A long shaft is wanted to carry the roll drive down a robot's forearm, from a gear wheel at the elbow to a reducer at the wrist.

Measure from the reducer's rear face toward the elbow. The reducer's input has a 55 mm bore with a 5 mm keyway, from −30 to 0, and the shaft must slide out of it when the wrist is changed. A lip seal for a 58 mm track sits at 503 to 511 mm, a 55 × 80 × 13 mm bearing at 515 to 528 mm with a circlip behind it, and the wheel's keyed 55 mm bore at 530 to 556 mm.

Another shaft, 40 mm across, turns inside at its own speed. The shaft goes in from the elbow end through a 66 mm throat. It carries 45 N m at up to 930 rpm. Build rate is 300 a year.

The room between the inner shaft and the throat sets the section: 60 mm outside and 44 mm inside, with 2 mm of air within and 3 mm without. That is a drawn tube of 42CrMo4, left as drawn over most of its 582 mm. Only the ends are turned.

Strength is no issue. At the circlip groove, 52 mm over 44, the 45 N m gives about 3.3 MPa. The keys work hardest: 1640 N on 15 × 2 mm of flank is 55 MPa, which steel bears easily.

From the elbow end the diameters only grow: 55 mm for wheel and bearing, 58 for the seal, 60 for the tube. So everything goes on from that side. The seal's track is hardened and ground. The rear seat is 55.02 mm for a press fit.

The seal's track is too low to be the bearing's shoulder. Its flat ends at 57 mm, where the flat of the bearing's ring only begins, behind a corner of 1 mm or more; a shoulder should reach about 60 mm. So the 58 mm track ends at 512 mm, 1 mm past the seal, and a loose steel ring, 60 mm across and 3 mm thick, goes on the 55 mm seat ahead of the bearing. The ring is a piece of its own, bored 55.1 mm to slip on.

The wrist end is 54.96 mm, so it slides out of the reducer, and it reaches 27 mm into the bore. Both keyways are 20 mm long and only 3 mm deep, because the wall there is 5.5 mm.

CAD program (OpenSCAD, mm):

```openscad
/* J4 shaft. z runs toward the elbow, and the reducer's rear face is at z = 315. */

$fn = 192;

LEAD = 0.5;  // lead-in chamfer of turned pieces and seats
PLAY = 0.04;  // off the diameter of a shaft or spigot that slips in
GRIP = 0.02;
KEY = [5, 5, 3];  // DIN 6885: width, height, depth in the shaft; the standard key for 12 to 17 mm shafts, taken here for the sake of the tube's wall
CLIP = [52, 2];  // DIN 471 for a 55 mm shaft: groove, thickness

S4_BEARING = 830;  // 61911, with a lip seal before it
S4_CLIP = S4_BEARING + 13;
S5_BEARING = 871;
SEAL_LAND = [58, S4_BEARING - 18, S4_BEARING - 3];  // a loose ring, 60 across and 3 thick, fills the gap and is the bearing's shoulder

SHAFT = 55;
BODY = 60;
BORE = 44;
START = 288;
SHOULDER = 320;
END = S5_BEARING - 1;

module tube() {
    rear = (SHAFT - PLAY) / 2;
    body = BODY / 2;
    land = SEAL_LAND[0] / 2;
    seat = (SHAFT + GRIP) / 2;
    groove = CLIP[0] / 2;
    groove_end = S4_CLIP + CLIP[1] + 0.15;
    bore = BORE / 2;

    rotate_extrude()
        polygon([
            [rear - LEAD, START],
            [rear, START + LEAD],
            [rear, SHOULDER],
            [body - LEAD, SHOULDER],
            [body, SHOULDER + LEAD],
            [body, SEAL_LAND[1] - LEAD],
            [body - LEAD, SEAL_LAND[1]],
            [land, SEAL_LAND[1]],
            [land, SEAL_LAND[2] - LEAD],
            [land - LEAD, SEAL_LAND[2]],
            [seat, SEAL_LAND[2]],
            // For a retaining ring whose loaded side is at S4_CLIP.
            [seat, S4_CLIP],
            [groove, S4_CLIP],
            [groove, groove_end],
            [seat, groove_end],
            [seat, END - LEAD],
            [seat - LEAD, END],
            [bore + LEAD, END],
            [bore, END - LEAD],
            [bore, START + LEAD],
            [bore + LEAD, START]
        ]);
}

// A round-ended key seat on the +x side of a shaft along z.
module keyway(shaft, z0, z1) {
    translate([shaft / 2 - KEY[2], 0, 0])
        rotate([90, 0, 90])
            linear_extrude(KEY[1])
                hull()
                    for (z = [z0 + KEY[0] / 2, z1 - KEY[0] / 2])
                        translate([0, z]) circle(d = KEY[0]);
}

difference() {
    tube();
    keyway(SHAFT, 292, 312);
    keyway(SHAFT, 848, 868);
}
```
